In a guard switch, a key turns this cam and the cam moves a plunger. Datum: cam axis, x towards the plunger, y up (mm).
- Pin: Ø3.
- Plunger: on the x axis, nose radius 2, sprung against the cam with up to 6.6 N. Key out: tip held at x 8.1, in a detent. Key in: x 5.5. Pulling the key must drive it back against 18 N.
- Key: its crossbar, 2 thick and 2.4 long, runs down the line x -6.6 or along y -6.6 towards +x. With the key in, its leading face is 5.5 past the cam axis on the first path and 5.1 on the second. Both must turn the cam anticlockwise. Behind the bar is a window 11.5 long and 5.2 wide.
- Two lock dogs, one from each side, block the cam at rest. Their blocking face runs from (5.3, 5.7) to (5.7, 7.8). They must drop back in from 8° short of rest.
- Room: 4.6 between the locks; radius 9.8.
- Wet; 30,000 a year.

Everything this cam does happens in one plane, so it is a single outline 4.4 mm thick. That suits pressing and sintering, in stainless steel for the wet, with a core rod for the 3.1 mm bore.

The rim has a radius of 9 mm. A vee holds the plunger at 8.1 mm, and a recess at 5.5 mm gives the 2.6 mm stroke. The flank between them spans 36°, a mean lever of 3.5 / 0.63 = 5.6 mm. So 18 N at the plunger takes about 18 x 5.6 / 6.6 = 15 N at the key, before friction.

Two pockets, 90° apart, take the crossbar, one for each path. They are 3.6 mm wide for a 2.4 mm bar. Their floors lie at 5.1 mm, 0.5 mm clear of the key, and leave 3.5 mm of metal round the bore. The teeth are rounded to 0.7 mm. The notch for the dogs is 8° longer than they need at rest, so they fall in early.

The part in CadQuery (millimetres):

```python
"""Cam. The plunger bears on it from +x; the keys pass on -x and -y and turn it anticlockwise."""

from math import cos, radians, sin
import cadquery as cq

CAM_R = 9
CAM_W = 4.4
CREST, FOOT, MID_FLANK_R, CAM_TURN, STROKE, DETENT, DETENT_ANGLE = 14, 50, 7.4, 73, 2.6, 0.9, 25
POCKET_W, POCKET_FLOOR, POCKET_LEAD, TOOTH_R = 3.6, 5.1, 38.5, 0.7
SHAFT_BORE = 3.1
LOCK_WINDOW = 8
DOG = [(5.3, 5.7), (5.7, 7.8), (2.8, 8.7), (2.8, 7.8)]  # outline of the dogs at rest; its first edge is the blocking face
NOSE_R = 2


def polar(radius, angle):
    return (radius * cos(radians(angle)), radius * sin(radians(angle)))


low, shoulder = CAM_R - DETENT - STROKE, CAM_TURN + 16
toe, top = map(cq.Vector, DOG[:2])
crest, foot = polar(CAM_R, -CREST), polar(low, -FOOT)
rim_end, dwell_end = polar(CAM_R, -shoulder), polar(low, -shoulder - 2)

outline = (
    cq.Sketch()
    .arc(crest, polar(CAM_R, (360 - CREST - shoulder) / 2), rim_end)
    .segment(rim_end, dwell_end)
    .arc(dwell_end, polar(low, -(FOOT + shoulder + 2) / 2), foot)
    .arc(foot, polar(MID_FLANK_R, -(FOOT + CREST) / 2), crest)
    .assemble()
    .push(
        [
            cq.Location((0, 0, 0), (0, 0, 1), angle) * cq.Location((POCKET_FLOOR + CAM_R / 2, 0, 0))
            for angle in (180 - POCKET_LEAD, 270 - POCKET_LEAD)
        ]
    )
    .rect(CAM_R, POCKET_W, mode="s")
    .reset()
    .vertices()
    .filter(lambda v: v.X < 1)
    .fillet(TOOTH_R)
    .reset()
)

# vee of the detent, and the notch for both dogs
vee_x = CAM_R - DETENT + NOSE_R - NOSE_R / cos(radians(DETENT_ANGLE))
dx, dy = polar(3, 90 - DETENT_ANGLE)
vee = [(vee_x, 0), (vee_x + dx, -dy), (vee_x + dx, dy), (vee_x, 0)]
heel = toe - (top - toe) * 0.25
notch = [heel, top, cq.Vector(0, CAM_R + 1), cq.Vector(0, CAM_R), heel]
outline = (
    outline.polygon(vee, mode="s")
    .polygon(notch, angle=-LOCK_WINDOW, mode="s")
    .vertices()
    .filter(lambda v: v.X > CAM_R - 1.5)
    .fillet(TOOTH_R / 2)
    .reset()
    .vertices()
    .filter(lambda v: v.X > CAM_R / 2 and v.Y > CAM_R / 3)
    .fillet(0.2)
    .reset()
    .circle(SHAFT_BORE / 2, mode="s")
)

result = cq.Workplane("XY").placeSketch(outline).extrude(CAM_W / 2, both=True)
```
